The front caster of a robotic lawn mower rolls on a barrel of two halves, and this is the half toward the bent stem that carries it; distances here run along the axle from the plane where the halves meet. The axle lies 35 mm above the ground, a sealed bearing of 16 mm outside diameter sits from 11 to 16 mm, the stem is 8 mm thick, a pin 10 mm long crosses it from 16 to 18 mm, its upright leg begins at 32 mm, and a spacer stands between the inner rings of the two bearings, while the other half has three 3.3 mm holes at 24 mm radius, at 65, 185 and 305 degrees. It rolls through wet grass and grit under up to 42 N, shared by two bearings, and one is needed for each of 50,000 mowers a year.

An axle at 35 mm fixes the diameter at 70. The half is 25 mm wide, which leaves 7 mm to the stem's leg, and its outer edge is well rounded so that it turns on the lawn without digging in.

PA6 takes knocks and grit, and injection moulding suits a shape that is widest at the joint: the 3 mm shell draws straight off its core.

The bearing is pushed in from the joint side into a 15.92 mm bore, 0.08 mm tight, up to a shoulder with a 13.6 mm hole. The shoulder keeps the bearing from moving outward and lets the stem and its pin through, with 1.8 mm to spare round the pin. PA6 swells by 0.5% or more in the damp, which uses up the 0.08 mm, so the fit holds the bearing only until the roller is assembled; from then on the shoulder and the spacer keep it in place.

Three bosses of 6.2 mm with 2.3 mm pilots stand behind the other half's holes, so thread-forming screws need no nuts. Thirty shallow notches round the barrel give it grip to roll on wet grass.

The part in CadQuery (millimetres):

```python
"""Inner roller shell."""

import math
import cadquery as cq

WALL = 3  # housings
TRIM = 2.5  # small mouldings
DRAFT = 1  # degrees
BORE_DRAFT = 0.6  # in bores and on ribs
LEAD_IN = 0.6  # chamfer at the mouth of a bore and on the end of a shaft
ST29 = (6.2, 2.3, 3.3)
ROLLER_R = 35
ROLLER_HALF = 25
ROLLER_SCREW_R, ROLLER_SCREW_ANGLES, ROLLER_CAP_D, ROLLER_CAP_SEAT, ROLLER_RIBS = 24, (55, 175, 295), 28, 23, 30
ROLLER_BEARING = (8, 16, 5)
BEARING_Z = 11


def tan(degrees):
    return math.tan(math.radians(degrees))


def polar(radius, degrees):
    return radius * math.cos(math.radians(degrees)), radius * math.sin(math.radians(degrees))


def turned(profile):
    """A profile (radius, z), revolved about z."""
    return cq.Workplane("XZ").polyline(profile).close().revolve(360, (0, 0, 0), (0, 1, 0))


def screw_bosses(body, places, height, size, floor=0.8):
    """Feature: cored bosses for thread-forming screws, from z = 0 up to height."""
    depth = height - floor
    boss = cq.Solid.makeCone(size[0] / 2, size[0] / 2 + height * tan(BORE_DRAFT), height)
    core = cq.Solid.makeCone(size[1] / 2, size[1] / 2 - depth * tan(BORE_DRAFT), depth)
    points = cq.Workplane("XY").pushPoints(places)
    return body.union(points.eachpoint(boss)).cut(points.eachpoint(core))


def roller_screws():
    return [polar(ROLLER_SCREW_R, angle) for angle in ROLLER_SCREW_ANGLES]


def roller_body(inset=0):
    profile = (
        cq.Sketch()
        .polygon([
            (0, -inset),
            (ROLLER_R - inset, -inset),
            (ROLLER_R - 1 - inset, ROLLER_HALF - 4 - inset),
            (ROLLER_CAP_D / 2 + 1, ROLLER_HALF - inset),
            (0, ROLLER_HALF - inset),
            (0, -inset),
        ])
        .vertices(">>Y[1]")
        .fillet(14 - inset)
    )
    return cq.Workplane("XZ").placeSketch(profile).revolve(360, (0, 0, 0), (0, 1, 0))


def roller_shell():
    """Feature: half of the barrel, with its bearing seat."""
    _, outer, width = ROLLER_BEARING
    seat = turned([
        (0, BEARING_Z - 0.5),
        (outer / 2 + 2.6, BEARING_Z - 0.5),
        (outer / 2 + 2.8, BEARING_Z + width),
        (ROLLER_CAP_D / 2 + 0.6, BEARING_Z + width),
        (ROLLER_CAP_D / 2 + 0.9, ROLLER_HALF - 1),
        (0, ROLLER_HALF - 1),
    ])
    bearing_r = (outer - 0.08) / 2
    through_r = (outer - 2.4) / 2
    cap_z, top = BEARING_Z + width + TRIM, ROLLER_HALF + 1
    bore = turned([
        (0, BEARING_Z - 0.5),
        (bearing_r + LEAD_IN, BEARING_Z - 0.5),
        (bearing_r, BEARING_Z - 0.5 + LEAD_IN),
        (bearing_r, BEARING_Z + width),
        (through_r, BEARING_Z + width),
        (through_r, cap_z),
        (ROLLER_CAP_SEAT / 2, cap_z),
        (ROLLER_CAP_SEAT / 2 + (top - cap_z) * tan(BORE_DRAFT), top),
        (0, top),
    ])
    return roller_body().cut(roller_body(WALL)).union(seat).cut(bore)


def roller_tread(body):
    """Feature: fine notches round the barrel."""
    length, width, height = 2.9, 1.6, 14
    growth = 2 * height * tan(DRAFT)
    notch = (
        cq.Workplane("XY", origin=(0, 0, 2))
        .rect(length, width)
        .workplane(offset=height)
        .rect(length + growth, width + growth)
        .loft(ruled=True)
    )
    notches = (
        cq.Workplane("XY")
        .polarArray(ROLLER_R - 0.9 + length / 2, 0, 360, ROLLER_RIBS)
        .eachpoint(notch.val())
    )
    return body.cut(notches)


shell = roller_shell()
shell = screw_bosses(shell, [(x, -y) for x, y in roller_screws()], ROLLER_HALF - 4.2, ST29, 2)
shell = roller_tread(shell)

result = shell
```
